This is the floor of a driverless rack carrier, 1,000 × 690 mm with 130 mm corners and both ends bowed to a 3,500 mm radius. Positions are from its centre, x right, y forward; the plate's top is 40 mm above the ground.

- Jack pedestal: foot ring 214 to 247 mm, on a 231 mm circle six M8 at 45°, 90°, 135°, 225°, 270° and 315° and two 8 mm dowels at 67.5° and 247.5°; 5.6 kN.
- Four guide posts, 52 mm across, at (±105, ±165), in one plane with the pedestal; three M6 each on a 40 mm circle, one of them forward.
- Upright walls on top: outer faces at x = ±140, y = ±250 and ±420.
- Also welded on top: four caster legs, x = ±324 to ±332 mm, 90 mm long, abreast of the casters; two lugs for the drive arms' pivots, x = ±202 to ±211 mm, 56 mm long, at y = -210.
- Casters at (±232, ±343), sweeping 88 mm radius at this level.
- Drive wheels and their arms, at this level: x from 237 mm outward, y within ±87 mm.
- A 60 mm square motor at (0, -200), plugs on its right, dips into the plate's level.
- A camera looks down at the centre.
- Bumper carriers: inner faces 6.1 mm inside the outline.
- Posts at (±302, ±215) and (±100, 400); spring rods at (±215.7, 135) and (±271.7, 135); all M6.
- Screwed on from above: buffers, M6 at (±243.7, 135); camera bracket, M5 at (±17, ±66); battery tray, M4 at (±100, -385) and (±100, -305).
- Screwed on from below, two M4 each, at the rear left and front right corners of a rectangle: sounder at (-88, 344), 48 × 48 mm; gyroscope at (88, 340), 28 × 36 mm.
- Ground clearance 25 mm; 200 a year.

Nearly everything here is a hole in one flat sheet, so I laser-cut it from 7.94 mm S355, which welds well to the walls. Its underside is 32 mm above the ground, which leaves room for low screw heads.

The edge runs 8.5 mm inside the outline, 2.4 mm behind the bumper carriers, and backs them in a knock. The caster holes are 180 mm, 2 mm clear of the sweep. The wheel notches start at x = 228 mm and reach y = ±96 mm, 9 mm clear of arm and tyre. The motor's window is 92 × 68 mm, shifted 8 mm towards the plugs, so the motor can be changed from below. The camera gets an 80 mm hole.

Welding distorts the sheet. The screw and dowel holes are therefore drilled afterwards, and one face, 1.5 mm deep, is milled: a 250 mm disc with 54 mm lanes out to the guide posts. It leaves 6.4 mm of plate. There are further windows under the battery and at both ends.

CAD program (FreeCAD, mm):

```python
"""Base plate. z = 0 is its underside; BASE_Z and SEAT_Z are heights over the ground."""

import FreeCAD as App
import Part
from FreeCAD import Vector
from math import asin, atan2, cos, hypot, pi, radians, sin

BASE_T = 7.94
ARM_T = 12.7
CLEAR = {3: 3.4, 4: 4.5, 5: 5.5, 6: 6.6, 8: 9, 10: 11}  # ISO 273 medium
LENGTH = 1000
WIDTH = 690
CORNER_R, BOW_R = 130, 3500
BOW_FLAT = 3.2  # straight between two rolled radii
CORNER_X = WIDTH / 2 - CORNER_R
BOW_ANGLE = asin(CORNER_X / hypot(BOW_R - CORNER_R, BOW_FLAT)) - atan2(BOW_FLAT, BOW_R - CORNER_R)
BOW_Y = LENGTH / 2 - BOW_R
CORNER_Y = BOW_Y + (BOW_R - CORNER_R) * cos(BOW_ANGLE) - BOW_FLAT * sin(BOW_ANGLE)
BASE_Z, BASE_INSET = 40, 8.5  # top of the base plate; its edge stands just behind the safety edges' carriers, and backs them under a knock
SEAT_Z, SEAT_D, SEAT_LANE = BASE_Z - 1.5, 250, 54  # one face under pedestal and guide posts, milled after welding
TIE_Y = 420
WHEEL_NOTCH_X = 228
WHEEL_NOTCH_Y = 96
READER_HOLE = 80
CASTER_X = 232
CASTER_Y = 343
CASTER_HOLE = 180
SLEW_WINDOW = (8, 92, 68)  # x of its middle, width, length: the slewing servo is changed through it
DECK_POST_X = 302
SIDE_POSTS, FRONT_POSTS = [(x * DECK_POST_X, y * 215) for x in (-1, 1) for y in (-1, 1)], [(-100, 400), (100, 400)]
DECK_POSTS = SIDE_POSTS + FRONT_POSTS
ARM_OUT = 250  # the arm's outer face, which carries the reducer
ARM_X = ARM_OUT - ARM_T / 2
SPRING_Y = 135
SPRING_OFFSET = 28
PEDESTAL_CIRCLE = 231
PEDESTAL_SCREWS = (45, 90, 135, 225, 270, 315)
PEDESTAL_DOWELS = (67.5, 247.5)
GUIDE_X = 105
GUIDE_Y = 165
POST_CIRCLE = 40
READER_FEET = (17, 66)
SLEW_MODULE = 2.5
SLEW_TEETH = 140
SLEW_PINION = 20
SLEW_DRIVE_Y = -SLEW_MODULE * (SLEW_TEETH + SLEW_PINION) / 2
BATTERY_Y = -345
TRAY_SCREWS = (200, 80)

UNITS = {
    "Gyroscope": [(-14, -18), (14, 18)],
    "Sounder": [(-24, -24), (24, 24)],
}
GYRO_AT, SOUNDER_AT, SOUND_HOLE = (88, 340), (-88, 344), 40


def polar(r, angle):
    return r * cos(radians(angle)), r * sin(radians(angle))


def circle_of(d, count, start=0):
    return [polar(d / 2, start + 360 * k / count) for k in range(count)]


def corners(x, y):
    return [(i * x, j * y) for j in (-1, 1) for i in (-1, 1)]


def end_line(inset, from_y):
    """The shell's plan round the front end, from the right side to the left, inset from its outer face."""
    r, s, c = CORNER_R - inset, sin(BOW_ANGLE), cos(BOW_ANGLE)
    right = [
        Vector(CORNER_X + r, from_y, 0),
        Vector(CORNER_X + r, CORNER_Y, 0),
        Vector(CORNER_X + r * cos(pi / 4), CORNER_Y + r * sin(pi / 4), 0),
        Vector(CORNER_X + r * s, CORNER_Y + r * c, 0),
        Vector((BOW_R - inset) * s, BOW_Y + (BOW_R - inset) * c, 0),
    ]
    left = [Vector(-p.x, p.y, 0) for p in right[::-1]]
    curves = [
        Part.LineSegment(right[0], right[1]),
        Part.Arc(right[1], right[2], right[3]),
        Part.LineSegment(right[3], right[4]),
        Part.Arc(right[4], Vector(0, LENGTH / 2 - inset, 0), left[0]),
        Part.LineSegment(left[0], left[1]),
        Part.Arc(left[1], left[2], left[3]),
        Part.LineSegment(left[3], left[4]),
    ]
    return [curve.toShape() for curve in curves]


def plan(inset):
    front = end_line(inset, 0)
    back = [edge.mirror(Vector(0, 0, 0), Vector(0, 1, 0)) for edge in front]
    return Part.Face(Part.Wire(Part.sortEdges(front + back)[0]))


def round_holes(points, d):
    return [Part.makeCylinder(d / 2, BASE_T + 2, Vector(x, y, -1)) for x, y in points]


def window(at, w, h, r):
    box = Part.makeBox(w, h, BASE_T + 2, Vector(at[0] - w / 2, at[1] - h / 2, -1))
    upright = [e for e in box.Edges if e.BoundBox.ZLength > BASE_T]
    return box.makeFillet(r, upright)


def lane(x, y, width, z, height):
    """A slot through the middle, with its round ends about (x, y) and (-x, -y)."""
    a, b = Vector(x, y, z), Vector(-x, -y, z)
    length = hypot(x, y)
    u = Vector(x / length, y / length, 0) * (width / 2)
    v = Vector(-u.y, u.x, 0)
    curves = [
        Part.LineSegment(b - v, a - v),
        Part.Arc(a - v, a + u, a + v),
        Part.LineSegment(a + v, b + v),
        Part.Arc(b + v, b - u, b - v),
    ]
    return Part.Face(Part.Wire([curve.toShape() for curve in curves])).extrude(Vector(0, 0, height))


CASTERS = corners(CASTER_X, CASTER_Y)
GUIDES = corners(GUIDE_X, GUIDE_Y)
POST_SCREWS = [(x + u, y + v) for x, y in GUIDES for u, v in circle_of(POST_CIRCLE, 3, 90)]
RODS = [(s * ARM_X + k * SPRING_OFFSET, SPRING_Y) for s in (-1, 1) for k in (-1, 1)]
BUFFERS = [(s * ARM_X, SPRING_Y) for s in (-1, 1)]
TRAY_HOLES = [(x, BATTERY_Y + y) for x, y in corners(TRAY_SCREWS[0] / 2, TRAY_SCREWS[1] / 2)]


def unit_screws(name, *places):
    return [(x + u, y + v) for x, y in places for u, v in UNITS[name]]


FLOOR_UNIT_SCREWS = unit_screws("Gyroscope", GYRO_AT) + unit_screws("Sounder", SOUNDER_AT)

base = plan(BASE_INSET).extrude(Vector(0, 0, BASE_T))

openings = round_holes([(0, 0)], READER_HOLE)
for s in (-1, 1):
    openings.append(window((s * (WHEEL_NOTCH_X + 100), 0), 200, 2 * WHEEL_NOTCH_Y, 15))
    openings.append(window((0, s * (TIE_Y + 37)), 360, 34, 15))
openings.append(window((0, BATTERY_Y), TRAY_SCREWS[0] - 40, TRAY_SCREWS[1], 15))
openings.append(window((SLEW_WINDOW[0], SLEW_DRIVE_Y), *SLEW_WINDOW[1:], 6))
openings += round_holes(CASTERS, CASTER_HOLE)
openings += round_holes([SOUNDER_AT], SOUND_HOLE)
openings += round_holes([polar(PEDESTAL_CIRCLE / 2, a) for a in PEDESTAL_SCREWS], CLEAR[8])
openings += round_holes(POST_SCREWS + DECK_POSTS + RODS, CLEAR[6])
openings += round_holes(FLOOR_UNIT_SCREWS, CLEAR[4])
openings += round_holes([polar(PEDESTAL_CIRCLE / 2, a) for a in PEDESTAL_DOWELS], 8)
for points, thread in ((BUFFERS, 6), (corners(*READER_FEET), 5), (TRAY_HOLES, 4)):
    openings += round_holes(points, thread)
base = base.cut(openings)

seat_floor = BASE_T + SEAT_Z - BASE_Z
seat_height = BASE_Z - SEAT_Z + 1
seat = Part.makeCylinder(SEAT_D / 2, seat_height, Vector(0, 0, seat_floor))
seat = seat.multiFuse([lane(x, y, SEAT_LANE, seat_floor, seat_height) for x, y in GUIDES[:2]]).removeSplitter()
base = base.cut(seat).removeSplitter()

result = base
Part.show(result)
```
